Ahead of the doctor blade in a tape caster lies a pool of slip, and we need its front wall. It hangs on a vertical face 13.7 mm in front of the blade, by two M4 screws 28.6 mm above the glass and 24 mm either side of the middle. The top of that face is 33.4 mm above the glass. Side plates 152.4 mm apart close the ends and run 69.6 mm forward of the face. Filled 14 mm deep, the pool must hold at least 35 ml. The wall must not touch the glass, yet slip of about 2 Pa s must hardly creep under it, so its height needs setting at assembly. Slip is poured from above, behind the wall. It presses with well under 1 N. The wall is scrubbed after each use. Annual need: 50.

A straight wall would leave 13.7 × 14 mm of section, only 29 ml. I therefore bend the lower part forward at 45°, away from the blade. The sloping 14 mm lip adds about 60 mm² of section, and the pool holds 38 ml.

One bend in 1.52 mm stainless 304 does it, laser-cut and folded with a 2 mm inside radius. The sheet has no seams to hold dried slip, and it stands scrubbing.

The lip ends 0.1 mm above the glass. The sloping lip meets the glass with a bare corner, and creeping flow under a corner grows with the square of the gap, so 0.5 mm would leak about 25 times as much. Folding can't hold 0.1 mm, so the screw holes are upright slots, 4.5 by 5.5 mm. They let the wall move 0.75 mm each way on the M4 screws, and it is set on a feeler. At 151.8 mm long it clears each side plate by 0.3 mm.

The model, in OpenSCAD:

```openscad
// Reservoir wall. Hangs from z = 0 with its back at x = 0; the lip slopes away from the blade, down to the glass.

$fn = 96;

GLASS_Z = 36;
GLASS_T = 6;
GLASS_TOP = GLASS_Z + GLASS_T;
CARRIAGE_TOP = 50;
ARM = 25.4;
CAST_W = 152.4;
HEAD_H = CARRIAGE_TOP + ARM - GLASS_TOP;
BRIDGE_T = 9.525;

// the wall closes the pool ahead of the blade
GATE_T = 1.52;
GATE_R = 2;
GATE_LIP = 14;
GATE_ANGLE = 45;
GATE_SCREW_Y = 24;

// the lip is set this far above the glass, in slots this much longer each way than a clearance hole
GATE_CLEAR = 0.1;
GATE_SLIDE = 0.5;
GATE_DROP = HEAD_H - GATE_CLEAR - (GATE_R + GATE_T) * sin(GATE_ANGLE) - GATE_LIP * cos(GATE_ANGLE);
GATE_L = CAST_W - 0.6;
CLEARANCE = 4.5;  // M4

inner = GATE_R;
outer = GATE_R + GATE_T;
steps = 12;  // facets in the bend
eps = 0.01;

module wall_slots() {
    for (s = [-1, 1])
        translate([s * GATE_SCREW_Y, -BRIDGE_T / 2])
            hull()
                for (t = [-1, 1])
                    translate([0, t * GATE_SLIDE])
                        circle(d = CLEARANCE);
}

function bent(r, a, run = 0) = [
    GATE_T + GATE_R - r * cos(a) + run * sin(a),
    -GATE_DROP - r * sin(a) - run * cos(a)
];

module profile() {
    polygon(concat(
        [[0, 0], [GATE_T, 0]],
        [for (i = [0 : steps]) bent(inner, GATE_ANGLE * i / steps)],
        [bent(inner, GATE_ANGLE, GATE_LIP), bent(outer, GATE_ANGLE, GATE_LIP)],
        [for (i = [0 : steps]) bent(outer, GATE_ANGLE * (steps - i) / steps)]
    ));
}

difference() {
    rotate([90, 0, 0])
        linear_extrude(height = GATE_L, center = true)
            profile();
    translate([-eps, 0, 0])
        rotate([90, 0, 90])
            linear_extrude(height = GATE_T + 2 * eps)
                wall_slots();
}
```
